- Pin on which a pocket knife's blade turns; it also clamps the front of the handle together.
- Measured from the handle's middle plane on each side: the blade's tang reaches 1.45 mm, a steel liner lies from 1.5 to 3 mm, and a 304 stainless bolster from 3 to about 6.5 mm. The bolsters' faces are crowned.
- The holes in tang, liners and bolsters are reamed to suit the pin.
- Hard cutting puts about 1,000 N across it, from the tang.
- The blade must turn freely, 10,000 times, and the pin must not turn in the handle.
- It goes in last, while the blade is held against its spring.
- No trace of it may show on the polished bolsters.
- Juice, wine and damp; 2,000 a year.

To disappear, the pin must match the bolsters in colour and leave no gap round its ends. So it is 304 stainless like them, cut from soft drawn wire, peened into countersinks and ground down with the crown. A screw would show its slot and could work loose.

At 3.4 mm, double shear under 1,000 N is 1,000 / (2 × 9.1) = 55 MPa, which soft 304 carries with ample margin. The wire starts 0.1 mm thinner, so it slips in past the loaded blade once its end is pointed, and peening swells it tight in liners and bolsters. The tang's bore is 0.1 mm larger than the set pin, so the blade still turns.

Each head is a 60° cone, 4.4 mm across at the surface and nearly 0.9 mm deep. The finished pin is about 13 mm long, and its ends follow the crowned faces.

The part in FreeCAD (millimetres):

```python
"""Blade pivot."""

from math import radians, tan
import FreeCAD as App
import Part
from FreeCAD import Vector

SPRING_T, LINER_T, SCALE_T = 3, 1.5, 4
CORE = SPRING_T / 2 + LINER_T
HALF = CORE + SCALE_T
CROWN_W = 13.5  # half width of the oval that the sides are shaped to
PIVOT, PIVOT_D, PIVOT_HEAD = (3.5, -2.9), 3.4, 4.4  # of the bolsters' steel, so that it vanishes in the polish
SCALE_PINS = [(39.5, 0), (91.5, -4.7)]  # other rivets, further back in the handle; here they only place two of the crown's ovals
SINK_ANGLE = 60
RIDGE = [(-9, 0, 3.2), (15, 0, 3.8), (*SCALE_PINS[0], SCALE_T), (60, 1.5, SCALE_T), (*SCALE_PINS[1], SCALE_T), (105, -7.5, 3.9), (118, -11, 3.2)]


def grip():
    """The oval crown that the left bolster and scale are shaped to."""
    ovals = []
    for x, y, height in RIDGE:
        oval = Part.Ellipse(Vector(x, y + CROWN_W, CORE), Vector(x, y, CORE + height), Vector(x, y, CORE))
        ovals.append(Part.Wire(oval.toShape()))
    return Part.makeLoft(ovals, True, False, False, 8)


def face_height(body):
    """Height of the body's top face on the pin's axis."""
    line = Part.makeLine(Vector(0, 0, CORE), Vector(0, 0, 2 * HALF))
    return max(v.Z for v in line.common(body).Vertexes)


def rivet(d, head, top):
    """The upper half of a pin with a countersunk head, running on past the face."""
    lip, flare = (head - d) / 2, tan(radians(SINK_ANGLE / 2))
    profile = Part.makePolygon([
        Vector(0, 0, 0),
        Vector(d / 2, 0, 0),
        Vector(d / 2, 0, top - lip / flare),
        Vector(head / 2 + flare, 0, top + 1),
        Vector(0, 0, top + 1),
        Vector(0, 0, 0),
    ])
    return Part.Face(profile).revolve(Vector(0, 0, 0), Vector(0, 0, 1), 360)


at = PIVOT
d = PIVOT_D
head = PIVOT_HEAD

# around the pivot the full oval reaches below z = 0, so it trims only the head
body = grip().translated(Vector(-at[0], -at[1], 0))

half = rivet(d, head, face_height(body)).common(body)
result = half.fuse(half.mirror(Vector(0, 0, 0), Vector(0, 0, 1)))
Part.show(result)
```
